Soot must stay out of a kettle's spout, and the user has no hand free to see to it. The part closes the outlet, is lifted by the stream and falls shut by itself. Measure from the hinge pin, which is 2.3 mm thick and 18 mm long between its heads. The fixed knuckle in the middle is 6 mm wide and 5.1 mm across. The outlet is an oval 25 mm long and 18.5 mm wide, in a plane 2.6 mm below the pin's axis that slopes 40° down away from it; its near end lies 1.1 mm out from the pin. A finger should be able to lift the part for rinsing. It works in steam and hot water, and 1,000 are needed yearly.

Weight is the only closing force, so the part is a plain leaf of 1.2 mm brass hung from its upper end. On a 40° slope its weight turns it shut from any angle short of upright, about 130° open.

It is laser cut and curled. Two ears form the outer knuckles, with an inside radius of 1.35 mm for free play on the pin. The notch between them is 6.6 mm wide, 0.3 mm clear of the fixed knuckle on each side, and the ears end flush with the 18 mm pin length.

The leaf is 21 mm at its widest, 13 mm from the pin, so it overlaps the oval on both sides. It stays flat for 28 mm, past the outlet's far end, then bends down by 15°. The pointed tip reaches 37 mm, and the 11 mm beyond the outlet is what a finger lifts.

CAD program (CadQuery, mm):

```python
"""Flap."""

from math import cos, radians, sin
import cadquery as cq

FLAP_T = 1.2  # flap and fixed knuckle
CURL_R, CURL_ANGLE = 1.35, 299
KNUCKLE_R = CURL_R + FLAP_T
HINGE_W, LEAF_W, KNUCKLE_PLAY = 18, 6, 0.3
NOTCH_L = KNUCKLE_R + KNUCKLE_PLAY
FLAP_W, FLAP_WIDEST, FLAP_TIP_R, FLAP_TIP_ANGLE = 21, 12, 2, 55
FLAP_FLAT, DROOP_R, DROOP_ANGLE, DROOP_TAIL = 28, 20, 15, 4
FLAP_L = FLAP_FLAT + DROOP_R * sin(radians(DROOP_ANGLE)) + DROOP_TAIL * cos(radians(DROOP_ANGLE))


def polar(radius, angle, center=(0, 0)):
    """The point at a radius and an angle from the center."""
    return (center[0] + radius * cos(radians(angle)), center[1] + radius * sin(radians(angle)))


def curl():
    """Section of a knuckle about the origin; its leaf runs off below, toward +x."""
    start, middle = 270 - CURL_ANGLE, 270 - CURL_ANGLE / 2
    return (
        cq.Workplane("XZ")
        .moveTo(*polar(KNUCKLE_R, start))
        .threePointArc(polar(KNUCKLE_R, middle), (0, -KNUCKLE_R))
        .lineTo(0, -CURL_R)
        .threePointArc(polar(CURL_R, middle), polar(CURL_R, start))
        .close()
    )


def leaf():
    """Section of the flat leaf with its drooping end."""
    center = (FLAP_FLAT, -KNUCKLE_R - DROOP_R)
    middle, end = 90 - DROOP_ANGLE / 2, 90 - DROOP_ANGLE
    under, upper = polar(DROOP_R, end, center), polar(DROOP_R + FLAP_T, end, center)
    tail = DROOP_TAIL + FLAP_T
    return (
        cq.Workplane("XZ")
        .moveTo(0, -KNUCKLE_R)
        .lineTo(FLAP_FLAT, -KNUCKLE_R)
        .threePointArc(polar(DROOP_R, middle, center), under)
        .lineTo(*polar(tail, -DROOP_ANGLE, under))
        .lineTo(*polar(tail, -DROOP_ANGLE, upper))
        .lineTo(*upper)
        .threePointArc(polar(DROOP_R + FLAP_T, middle, center), (FLAP_FLAT, -CURL_R))
        .lineTo(0, -CURL_R)
        .close()
    )


def flap_outline(length, ears):
    """The pointed leaf, with two ears that reach so far behind the pin."""
    nose_x, nose_y = polar(FLAP_TIP_R, FLAP_TIP_ANGLE, (length - FLAP_TIP_R, 0))
    notch = LEAF_W / 2 + KNUCKLE_PLAY
    return (
        cq.Workplane("XY")
        .moveTo(nose_x, -nose_y)
        .threePointArc((length, 0), (nose_x, nose_y))
        .threePointArc((FLAP_WIDEST, FLAP_W / 2), (NOTCH_L, HINGE_W / 2))
        .lineTo(-ears, HINGE_W / 2)
        .lineTo(-ears, notch)
        .lineTo(NOTCH_L, notch)
        .lineTo(NOTCH_L, -notch)
        .lineTo(-ears, -notch)
        .lineTo(-ears, -HINGE_W / 2)
        .lineTo(NOTCH_L, -HINGE_W / 2)
        .threePointArc((FLAP_WIDEST, -FLAP_W / 2), (nose_x, -nose_y))
        .close()
    )


outline = flap_outline(FLAP_L, NOTCH_L)
flap = (
    curl()
    .extrude(FLAP_W, both=True)
    .union(leaf().extrude(FLAP_W, both=True))
    .intersect(outline.extrude(FLAP_W, both=True))
)

result = flap
```
